A toothed belt is tensioned by pushing a sliding motor plate away from a fixed flange. This part sits on the plate and holds the two M5 jack screws that do the pushing.

Datum: the plate's top face and the flange's side face. The plate has two M4 threads 84 mm apart, on a line 24.5 mm from the flange. The jack screws lie 64 mm apart, 5.5 mm above the plate, and press their heads square against the flange. Each has a lock nut on the flange's side of this part. Under each jack screw the plate has a pocket for a spanner's jaws, 17 mm wide and 4.5 mm deep, which reaches from the flange to 6 mm under this part.

The motor's flange begins 34.8 mm from the datum face, and the plate is 102 mm wide. The belt puts up to 900 N on the pair of jack screws. Set at assembly and at belt changes, in a dry hall. 300 a year.

Nothing here needs more than a straight bar, so I saw 98 mm lengths of C45 flat, 12 x 10, then drill and tap them, tumble off the burrs and blacken them.

The 12 mm side lies along the jack screws and gives each M5 a thread more than two diameters long, for a load of 450 N. It leaves 18.5 mm to the flange for heads, lock nuts and a spanner, and 4.3 mm to the motor. At 5.5 mm above the plate, the M5 threads have 3 mm of steel below and 2 mm above.

The M4 holes are 84 mm apart, outside the jack screws, with 3.5 mm of steel between counterbore and thread. The counterbores, 8 x 4.4, sink the screw heads and leave 5.6 mm of bar under them.

The model, in CadQuery:

```python
"""Tension bar. The plate's top face is at z = 0; x = 0 is the bar's middle, and the flange's side face lies at x = 24.5."""

import cadquery as cq

CLEAR = {4: 4.5, 6: 6.6, 8: 9, 10: 10.5}  # clearance holes
SINK = {4: (8, 4.4), 6: (11, 6.8)}  # counterbores: diameter, depth
BAR_W = 12
BAR_L = 98
BAR_H = 10
BAR_SCREW_Y = 42
JACK_Y = 32
JACK_Z = 5.5

bar = (
    cq.Workplane("XY")
    .box(BAR_W, BAR_L, BAR_H, centered=(True, True, False))
    .faces(">Z")
    .workplane(origin=(0, 0, BAR_H))
    .pushPoints([(0, -BAR_SCREW_Y), (0, BAR_SCREW_Y)])
    .cboreHole(CLEAR[4], SINK[4][0], SINK[4][1])
)
jack_holes = (
    cq.Workplane("YZ")
    .pushPoints([(-JACK_Y, JACK_Z), (JACK_Y, JACK_Z)])
    .circle(5 / 2)
    .extrude(BAR_W, both=True)
)

result = bar.cut(jack_holes)
```
